One jaw of a small air gripper needs a finger that turns a piston's push into grip. Measured from its pivot, a 2 mm pin across a 4.2 mm slot, with the jaw open: the piston's nose, of 4 mm radius, bears 12 mm above and 0.3 mm outboard, and moves 2.5 mm outward for 12° of closing; a 3.6 mm spring pushes outward 4.1 mm below, its end in line with the pivot at 9°; the slot's floor is 3.7 mm inboard, where it stops the finger at 12°, but 0.5 mm outboard from 5.6 mm above the pivot, except where the piston's 8 mm bore, centred 12 mm above the pivot, opens it and lets the tail in; and the body ends 7 mm below. A 14 × 18 mm rubber pad has its back 8.3 mm outboard, 9 to 27 mm below, with four studs 3.3 mm long (necks 3.9, heads 4.6) on a 6.8 × 8.5 mm grid centred 18.3 mm below; a 50 N outward knock at its lower end mustn't bend any of the 3,000 made yearly.

The knock decides the material. Between pivot and pad the finger must pass down and outward, out of the slot, through an arm 4 mm wide and about 2.5 mm high. There 50 N at 20.8 mm gives about 250 MPa, half the yield of 7075-T6. I mill it from bar, mostly as one side profile.

The 4 mm arm leaves 0.1 mm each side in the slot, whose walls guide it. The tail's inner face leans 6° when open, so it stands square to the piston at half stroke and puts little side load on it. The spring's seat is square at 9°, the gripping position. Below it, a flat heel 0.8 mm high meets the slot floor at 12°.

The paddle widens to 14 mm to back the pad. At 3.5 mm thick it keeps the studs 0.2 mm below its outer face. Their 4 mm holes are countersunk on the pad's side and open into 5 mm sockets that catch the heads.

The part in FreeCAD (millimetres):

```python
"""Finger, drawn about its pivot. Constants in _R count from the gripper body's axis; those in _Z, PADDLE_TOP and PADDLE_END from its bottom face."""

import FreeCAD as App
import Part
from FreeCAD import Vector
from math import cos, radians, sin, tan

HEX_LEN = 35
DRILL_POINT = 118
SLOT_FLOOR_R = 5
PIVOT_R, PIVOT_Z = 8.7, 7
PIN_D = 2
PIN_CHAMFER = 0.3
PIN_HOLE_D = PIN_D + 0.03  # 0.02 to 0.03 over the pin's 1.99 shank after anodising
SPRING_Z = 2.9
SEAT_R, SEAT_W, SEAT_CORNER = PIVOT_R, 4.6, 0.8  # square to the spring when gripping
SWING, GRIP = 12, 9  # degrees from open: shut empty, and with the pads' tips squeezed on the workpiece
ARM_W, HUB = 4, 2.3
TIP_R, TIP_Z, TIP_ROUND = 10.2, 20.5, 0.4
BACK_R, CREASE_Z = 12.3, 10
CRANK_Z, CRANK_ROUND, KNEE_Z, KNEE_ROUND = 2.3, 3, 1.7, 1.2
UNDER_Z, UNDER_ROUND, NECK_ROUND = -0.5, 1, 0.8
HEEL_H = 0.8  # closing stop: a flat that lies on the slot floor when shut, under 20 MPa at 8 bar
TAIL_OFFSET, TAIL_ROOT = 1.6, 5.5  # the face that the piston pushes, from the pivot
TAIL_LEAN = SWING / 2  # square to the piston at half stroke
PADDLE_R, PADDLE_TOP, PADDLE_W, PADDLE_H, PADDLE_T = 20.5, -1.5, 14, 18.5, 3.5
PADDLE_END = PADDLE_TOP - PADDLE_H
STUD_ACROSS, STUD_ALONG, STUD_Z, SOCKET_D = 6.8, 8.5, -11.3, 5
STUD_HOLE_D, STUD_LEAD, SOCKET_DEPTH = 4, 0.4, 1.7  # countersunk on the pad's side; the socket ends in the drill's cone
PAD_R = PADDLE_R - PADDLE_T


def from_pivot(r, z):
    return r - PIVOT_R, z - PIVOT_Z


def swung(x, z, angle):
    """A point of the finger, from its pivot, after closing by that angle."""
    c, s = cos(radians(angle)), sin(radians(angle))
    return x * c + z * s, z * c - x * s


def heel(z):
    """The point of the open finger at that height, from its pivot, that meets the slot floor when shut."""
    floor, drop = from_pivot(SLOT_FLOOR_R, z)
    return (floor - drop * sin(radians(SWING))) / cos(radians(SWING)), drop


def rounded_polygon(corners):
    """Face in the XZ plane from ((x, z), radius) corners."""
    points = [Vector(x, 0, z) for (x, z), _ in corners]
    bends = []
    for i, (_, radius) in enumerate(corners):
        at = points[i]
        if not radius:
            bends.append((at, None, at))
            continue
        back = (points[i - 1] - at).normalize()
        ahead = (points[(i + 1) % len(points)] - at).normalize()
        inward = (back + ahead).normalize()
        half = back.getAngle(ahead) / 2
        setback = radius / tan(half)
        bends.append((at + back * setback, at + inward * (radius / sin(half) - radius), at + ahead * setback))

    edges = []
    for i, (start, mid, end) in enumerate(bends):
        edges.append(Part.LineSegment(bends[i - 1][2], start).toShape())
        if mid is not None:
            edges.append(Part.Arc(start, mid, end).toShape())
    return Part.Face(Part.Wire(edges))


def finger_profile():
    """Side view of the finger about its pivot: x outward, z up."""
    tip = TIP_Z - PIVOT_Z
    tail_tip = ((TAIL_OFFSET - tip * sin(radians(TAIL_LEAN))) / cos(radians(TAIL_LEAN)), tip)
    tail_root = swung(TAIL_OFFSET, TAIL_ROOT, -TAIL_LEAN)
    seat_top, seat_bottom = (swung(*from_pivot(SEAT_R, SPRING_Z + side * SEAT_W / 2), -GRIP) for side in (1, -1))
    corners = [
        (tail_tip, TIP_ROUND),
        (tail_root, CRANK_ROUND),
        ((-HUB, HUB / 2), HUB),
        ((-HUB, seat_top[1]), 0),
        (seat_top, SEAT_CORNER),
        (seat_bottom, SEAT_CORNER),
        (heel(UNDER_Z + HEEL_H), 0),
        (heel(UNDER_Z), 0),
        (from_pivot(PAD_R, UNDER_Z), UNDER_ROUND),
        (from_pivot(PAD_R, PADDLE_END), 0),
        (from_pivot(PADDLE_R, PADDLE_END), 0),
        (from_pivot(PADDLE_R, KNEE_Z), KNEE_ROUND),
        (from_pivot(BACK_R, CRANK_Z), CRANK_ROUND),
        (from_pivot(BACK_R, CREASE_Z), 0),
        (from_pivot(TIP_R, TIP_Z), TIP_ROUND),
    ]
    return rounded_polygon(corners)


profile = finger_profile()
face, middle = from_pivot(PADDLE_R, STUD_Z)
finger = profile.translated(Vector(0, -PADDLE_W / 2, 0)).extrude(Vector(0, PADDLE_W, 0))

# The arm is thinned from both sides above the paddle
side = Part.makeBox(2 * PADDLE_R, PADDLE_W, HEX_LEN, Vector(-PADDLE_R, ARM_W / 2, PADDLE_TOP - PIVOT_Z))
side = side.makeFillet(NECK_ROUND, [e for e in side.Edges if e.BoundBox.XLength > PADDLE_R])
finger = finger.cut([side, side.mirror(Vector(0, 0, 0), Vector(0, 1, 0))])

# Pivot eye, with a lead-in for the pin
finger = finger.cut([
    Part.makeCylinder(PIN_HOLE_D / 2, ARM_W, Vector(0, -ARM_W / 2, 0), Vector(0, 1, 0)),
    Part.makeCone(PIN_HOLE_D / 2 + PIN_CHAMFER, PIN_HOLE_D / 2, PIN_CHAMFER, Vector(0, ARM_W / 2, 0), Vector(0, -1, 0)),
])

# Sockets for the pad's studs, with a lead-in on the pad's side
outward, inward = Vector(1, 0, 0), Vector(-1, 0, 0)
point_h = (SOCKET_D - STUD_HOLE_D) / 2 / tan(radians(DRILL_POINT / 2))
for y in (-STUD_ACROSS / 2, STUD_ACROSS / 2):
    for z in (middle - STUD_ALONG / 2, middle + STUD_ALONG / 2):
        finger = finger.cut([
            Part.makeCylinder(SOCKET_D / 2, SOCKET_DEPTH, Vector(face, y, z), inward),
            Part.makeCone(SOCKET_D / 2, STUD_HOLE_D / 2, point_h, Vector(face - SOCKET_DEPTH, y, z), inward),
            Part.makeCylinder(STUD_HOLE_D / 2, PADDLE_T, Vector(face, y, z), inward),
            Part.makeCone(STUD_HOLE_D / 2 + STUD_LEAD, STUD_HOLE_D / 2, STUD_LEAD, Vector(face - PADDLE_T, y, z), outward),
        ])

result = finger.removeSplitter()
Part.show(result)
```
